A driverless carrier rests at the rear on two fixed wheels. Each wheel's yoke hangs under a pad that passes the load into the frame.

Requirements, measured from the wheel's middle plane and its axle line:
- Bridge two upright 3 mm steel frame walls: one face 48 mm inboard, the other 115.5 mm outboard.
- Underside 166 mm over the floor, flat against a yoke top of 92 mm across by 130 mm fore and aft.
- Two M10 screws, 45 mm ahead of and behind the axle, enter the yoke from above.
- Two 8 mm dowels, 18 mm ahead and behind, set the wheel's direction.
- Carry 3 kN upward from the wheel.
- Indoor factory floor.
- 120 a year.

The pad is a short beam between two thin walls, so I make it a flat plate, 163.5 × 130 × 10 mm, laser-cut from S235 and welded to both walls. The 130 mm matches the yoke's length and gives each wall a long weld. At the inner wall the weld runs along the top only: the yoke's edge comes within 2 mm of that wall, and a fillet underneath would keep it from seating flat.

The load stands 48 mm from the inner wall: 3 × 48 × 115.5 / 163.5 = 102 N m. Across the hole line 92 mm of width is left, which gives 102,000 / (92 × 10² / 6) = 67 MPa. A 6 mm plate would see about 185 MPa.

The screw holes are 11 mm, so that the screws only clamp. The 8 mm dowel holes do the locating. They are reamed once the frame is welded, because welding would pull holes made earlier out of line.

The model, in CadQuery:

```python
"""Wheel pad. Its origin is on the underside, in the wheel's middle plane and straight above the axle; x points outboard."""

import cadquery as cq

CLEAR = {3: 3.4, 4: 4.5, 5: 5.5, 6: 6.6, 8: 9, 10: 11}
DOWEL_D = 8
BODY_X = 480
COVER_T = 1.5
SHEET_T = 3
FRAME_X = BODY_X - COVER_T
INNER_X = FRAME_X - SHEET_T
GIRDER_X = 312
PAD_T = 10
TRACK_X = 360
YOKE_L = 130
YOKE_BOLTS = (-45, 45)
YOKE_DOWELS = (-18, 18)


def make_wheel_pad():
    return (
        cq.Workplane("XY")
        .moveTo((GIRDER_X + INNER_X) / 2 - TRACK_X, 0)
        .rect(INNER_X - GIRDER_X, YOKE_L)
        .extrude(PAD_T)
        .copyWorkplane(cq.Workplane("XY", origin=(0, 0, PAD_T)))
        .pushPoints([(0, y) for y in YOKE_BOLTS])
        .hole(CLEAR[10])
        .copyWorkplane(cq.Workplane("XY", origin=(0, 0, PAD_T)))
        .pushPoints([(0, y) for y in YOKE_DOWELS])
        .hole(DOWEL_D)
    )


result = make_wheel_pad()
```
